Two beams run across a 900 kg tracked tiller and tie the tub in its middle to the track frame on each side. Distances are from the machine's middle plane and from the ground.

- The beam passes through the tub's walls (242 to 250 mm out) and the inner frame plates (285 to 293 mm), and ends against the outer frame plates at 427 mm on both sides.
- Its top lies at 270 mm, level with the track frames, because a shelf and other plates stand on it.
- Track rollers underneath reach up to 194 mm.
- When the machine drops onto one track, each beam takes 13 kN upward at 360 mm from the middle.
- It works in mud and is never taken out.
- 600 are needed a year.

The load acts 110 mm outside the tub's wall: 13 kN × 0.11 m = 1.43 kN m. A box section suits this, since it also resists the twist when one track climbs a stone. I take S355 box, 80 wide, 60 high and 5 thick. With its rounded corners its section modulus is about 21,900 mm³, so the stress is about 65 MPa, and welds beside the walls have plenty in hand.

A height of 60 puts the underside at 210 mm, 16 above the rollers.

The tube is sawn to 854 mm, which just fills the space between the outer plates. Welding closes both ends, so a 6 mm hole at mid-length, in one of the wide faces, lets the hot air out. Turned downward, it also drains.

The model, in FreeCAD:

```python
"""Cross tube.

z runs along the tube from one end, so the machine's middle plane is at z = 427. y points up, from the tube's axis 240 above the ground.
"""

import FreeCAD as App
import Part
from FreeCAD import Vector

TRACK_Y = 360
BEAM_GAP = 134
BEAM_OUTER_Y = TRACK_Y + BEAM_GAP / 2
CROSS_TUBE = (80, 60, 5)


def rounded_bar(width, height, radius, length):
    bar = Part.makeBox(width, height, length, Vector(-width / 2, -height / 2, 0))
    corners = [e for e in bar.Edges if e.BoundBox.ZLength > length / 2]
    return bar.makeFillet(radius, corners)


def box_tube(width, height, wall, length, vented=True):
    outer = rounded_bar(width, height, 2 * wall, length)
    inner = rounded_bar(width - 2 * wall, height - 2 * wall, wall, length)
    tube = outer.cut(inner)
    if vented:
        vent = Part.makeCylinder(VENT_HOLE_D / 2, height, Vector(0, 0, length / 2), Vector(0, -1, 0))
        tube = tube.cut(vent)  # lets the air out in welding
    return tube


VENT_HOLE_D = 6

result = box_tube(*CROSS_TUBE, 2 * BEAM_OUTER_Y)
Part.show(result)
```
